At the far end of a loading conveyor, a chain turns round a free-running sprocket. We need the fixed axle for that sprocket.

- It sits between the legs of a fork, whose inner faces are 112 mm apart. Each leg has a 9 mm hole on the axis. The axle also keeps the legs apart, and must not turn.
- The sprocket's bearing, 15 × 32 × 9 mm, is centred between the legs and must not wander along the axle.
- Whatever touches the bearing's side may bear on its inner ring only, which is 20.4 mm across.
- Chain pull: at most 610 N, in the middle.
- Crumbs and sugar dust fall here; there is no washing.
- Bearing and axle must come apart for service.

300 a year, one for each machine.

Between the legs, 610 N in the middle gives 305 N × 56 mm = 17 N m. On the 15 mm that the bearing dictates, this is about 52 MPa, and about 55 MPa in the circlip groove beside it, so plain C45 bar does.

The axle is turned from 20 mm bar to exactly 112 mm, and M8 threads 14 mm deep in both ends let a bolt through each leg clamp the fork against it. The clamping also stops it from turning.

One half stays at 20 mm and the other is turned to 15 mm. The step, 4.5 mm past the middle, is the bearing's stop and touches only its inner ring. A circlip groove 4.5 mm on the other side holds the bearing there. With the small diameter running out to the end, bearing and sprocket slide on from one side. Blackening gives enough protection in dry dust.

The part in build123d (millimetres):

```python
"""Tail axle."""

import math
from build123d import *

SIDES = (-1, 1)  # the axle's two ends, along z
COARSE = {3: 0.5, 4: 0.7, 5: 0.8, 6: 1, 8: 1.25, 10: 1.5, 12: 1.75, 16: 2, 20: 2.5}  # ISO 261
TAP_DRILL = {3: 2.5, 4: 3.3, 5: 4.2, 6: 5, 8: 6.8, 10: 8.5, 12: 10.2, 16: 14, 20: 17.5}  # ISO 2306
SHAFT_CLIPS = {10: (1, 9.6, 1.1, 3.3, 1.8), 12: (1, 11.5, 1.1, 3.3, 1.8), 15: (1, 14.3, 1.1, 3.6, 2.2), 16: (1, 15.2, 1.1, 3.7, 2.2), 20: (1.2, 19, 1.3, 4, 2.6), 25: (1.2, 23.9, 1.3, 4.4, 3)}  # DIN 471: thickness, groove, its width, lug, back
CUT = Mode.SUBTRACT
RIGHT = (1, 0, 0)
REAR = (0, 1, 0)
UP = (0, 0, 1)
ALONG = {"X": RIGHT, "Y": REAR, "Z": UP}
CENTRE = [(0, 0)]


def point(axis, at, place):
    u, v = place
    return {"X": (at, u, v), "Y": (u, at, v), "Z": (u, v, at)}[axis]


def oblong(u0, u1, v0, v1, radius=0):
    return [(u0, v0, radius), (u1, v0, radius), (u1, v1, radius), (u0, v1, radius)]


def outline(corners):
    """A sketch through corners (u, v) or (u, v, radius)."""
    spots, stops = [Vector(c[0], c[1]) for c in corners], []
    for k, (here, corner) in enumerate(zip(spots, corners)):
        radius = corner[2] if len(corner) > 2 else 0
        back, on_ = (spots[k - 1] - here).normalized(), (spots[(k + 1) % len(spots)] - here).normalized()
        half = math.radians(back.get_angle(on_)) / 2
        stops.append((here + back * radius / math.tan(half), here + (back + on_).normalized() * (radius / math.sin(half) - radius), here + on_ * radius / math.tan(half)) if radius else (here,))
    with BuildSketch(mode=Mode.PRIVATE) as sketch:
        with BuildLine():
            for before, stop in zip(stops[-1:] + stops, stops):
                if (stop[0] - before[-1]).length > 1e-6:
                    Line(before[-1], stop[0])
                if len(stop) > 1:
                    ThreePointArc(*stop)
        make_face()
    return sketch.sketch


def boss(axis, start, end, diameter, places=CENTRE, mode=Mode.ADD):
    with Locations(*[on(point(axis, (start + end) / 2, p), ALONG[axis]) for p in places]):
        Cylinder(diameter / 2, abs(end - start), mode=mode)


def drill(axis, start, end, diameter, places=CENTRE):
    boss(axis, start, end, diameter, places, CUT)


def tap(axis, start, end, diameter, places=CENTRE):
    """A blind thread from the face at start, its core drilled three pitches deeper."""
    drill(axis, start, end, diameter, places)
    drill(axis, start, end + math.copysign(3 * COARSE[diameter], end - start), TAP_DRILL[diameter], places)


def turned(profile, mode=Mode.ADD):
    """Revolves corners (radius, z) about z."""
    revolve(Plane.XZ * outline(profile), Axis.Z, mode=mode)


def stepped(start, *steps, bore=0, edge=0.5):
    """A turned piece along z from start, in steps (diameter, to z), with both ends chamfered."""
    corners, z = [], start
    for diameter, end in steps:
        corners, z = corners + [(diameter / 2, z), (diameter / 2, end)], end
    (first, _), (last, _) = corners[0], corners[-1]
    turned([(bore / 2, start), (first - edge, start), (first, start + edge), *corners[1:-1], (last, z - edge), (last - edge, z), (bore / 2, z)])


def groove(start, end, inner, outer):
    turned(oblong(inner / 2, outer / 2, *sorted((start, end))), CUT)


def shaft_groove(diameter, start, way=1):
    """For a circlip that lies against what ends at start."""
    groove(start, start + way * SHAFT_CLIPS[diameter][2], SHAFT_CLIPS[diameter][1], diameter + 1)


def on(at, z=UP, x=None):
    """The place of a piece whose own z, and x, point these ways."""
    return Location(Plane(at, x or (RIGHT if abs(Vector(z).Z) > 0.99 else UP if abs(Vector(z).Z) < 1e-9 else REAR), z))


FORK_HALF = 56

with BuildPart() as axle:
    stepped(-FORK_HALF, (15, 4.5), (20, FORK_HALF))
    for s in SIDES:
        tap("Z", s * FORK_HALF, s * (FORK_HALF - 14), 8)
    shaft_groove(15, -4.5, -1)

result = axle.part
```
